Small watch parts from different movements must not mix in a round mesh cup. Two crossing walls part the cup into four; design the first one, over which the second wall is pushed from above.

Taking the top of the cup's floor as zero, the cup is Ø62.2 inside. A rim with a bore of Ø61 begins at 11.6, and the floor of the next cup lies at 12.6. The second wall is 0.61 thick, crosses at the middle at a right angle, and has a slot from its foot up to 6.3.

Parts of 0.3 mm must not slip past at the sides, over the top or at the crossing. The rim is welded on once both walls are in. The cup spins in cleaning fluid and is emptied by hand after each run. We need 200 a year.

No gap may reach 0.3, so the wall follows the cup's section closely. It is laser-cut from 0.61 mm stainless 304, then tumbled to take off burrs that would scratch fingers or parts, and passivated.

Up to 11.5 high it is 62.0 wide, which leaves 0.1 at each side of the cup. Above that it narrows to 60.8 to pass inside the rim's Ø61 bore. It ends at 12.5, 0.1 below the next cup's floor. A solid wall also keeps parts from hooking in mesh.

A slot 0.71 wide runs from the top edge down to 6.2. The other wall, 0.61 thick and slotted from its foot, drops into it. Together the slots are just deeper than the wall is high, so both walls stand on the floor. The crossing holds them upright, and the rim, welded on afterwards, keeps them in the cup.

The part in build123d (millimetres):

```python
"""Basket divider. With the cross divider it parts one cup into four. Drawn lying flat: y is the height above the cup's floor, z the thickness"""

from build123d import *

BASKET_PITCH = 13
CUP_D = 63
MESH = 0.4
FINE = 0.61
DIVIDER_H = BASKET_PITCH - MESH - 0.1  # up to the next cup's floor
slot_z = DIVIDER_H

with BuildPart() as wall:
    with BuildSketch():
        Rectangle(CUP_D - 2 * MESH - 0.2, DIVIDER_H - 1, align=(Align.CENTER, Align.MIN))
        Rectangle(CUP_D - 2.2, DIVIDER_H, align=(Align.CENTER, Align.MIN))
        with Locations((0, slot_z)):
            Rectangle(FINE + 0.1, DIVIDER_H + 0.1, mode=Mode.SUBTRACT)
    extrude(amount=FINE)

result = wall.part
```
